Each of 26 stations in a tablet press has one of these to close its die from below, which makes 1,040 a year for 40 presses. Measured down from the die table, the die has a 25 mm bore 23.81 mm deep, a 25.4 mm guide runs from 61 to 109 mm, and the tip travels from flush to 22 mm; the customer's standard, ISO 18084 D, sets the barrel at 25.35 mm, the head at 31.6 mm and the length at 133.6 mm. At 110 rpm on a 185 mm radius the head rides on cams, is drawn down by lips, and passes over 240 mm rolls with 100 kN, or up to 122 kN when the overload gives way, among abrasive powder that is washed off between recipes.

The punch takes a blow at every turn, so it is S7, a tool steel chosen for toughness, hardened and then ground on barrel, tip and head flat. The thinnest section is the 21 mm neck: 122,000 / 346 = 353 MPa, far below what hardened S7 bears. S7 can rust, so it must be dried after washing.

- **Tip:** 24.94 mm, 0.06 mm under the die's bore, over only 5 mm. Behind it the stem is 24 mm, so powder that slips past has room to fall instead of jamming. The end has a cup 1 mm deep.
- **Barrel:** it begins 30 mm below the tip. The die is 23.81 mm deep, so the thicker barrel never meets it, and it fills the guide over the whole stroke.
- **Head:** a 16 mm flat passes the roll at 2.13 m/s, which holds full pressure for 7.5 ms. The domed edge eases it on and off, and a 30° cone underneath gives the lips their hold.

The model, in CadQuery:

```python
"""Lower punch."""

from math import radians, sqrt, tan
import cadquery as cq

PUNCH_L = 133.6
BARREL_D = 25.35
PUNCH_HEAD_D = 31.6
PUNCH_FLAT_D = 16
PUNCH_NECK_D = 21
DOME, HEAD_RIM, HEAD_ANGLE = 3, 6.5, 30
TIP_D = 24.94
CUP_DEPTH = 1


def under_head(r):
    """From a punch's end to the cone under its head, at radius r."""
    return HEAD_RIM + (PUNCH_HEAD_D / 2 - r) * tan(radians(HEAD_ANGLE))


def punch(tip):
    """A D punch with the flat of its head on z = 0; tip is the outline from the barrel to the cup's land."""
    head, neck, barrel, land = PUNCH_HEAD_D / 2, PUNCH_NECK_D / 2, BARREL_D / 2, TIP_D / 2 - 0.3
    cup_r = (land**2 + CUP_DEPTH**2) / (2 * CUP_DEPTH)
    cup_mid = PUNCH_L - CUP_DEPTH + cup_r - sqrt(cup_r**2 - (land / 2) ** 2)
    return (
        cq.Workplane("XZ")
        .moveTo(0, 0)
        .lineTo(PUNCH_FLAT_D / 2, 0)
        .tangentArcPoint((head, DOME), relative=False)
        .polyline(
            [(head, HEAD_RIM), (neck, under_head(neck)), (neck, 20), (barrel, 23), *tip, (TIP_D / 2, PUNCH_L), (land, PUNCH_L)],
            includeCurrent=True,
        )
        .threePointArc((land / 2, cup_mid), (0, PUNCH_L - CUP_DEPTH))
        .close()
        .revolve(360, (0, 0), (0, 1))
    )


def make_lower_punch():
    return punch([(BARREL_D / 2, PUNCH_L - 30), (12, PUNCH_L - 29), (12, PUNCH_L - 6), (TIP_D / 2, PUNCH_L - 5)])


result = make_lower_punch()
```
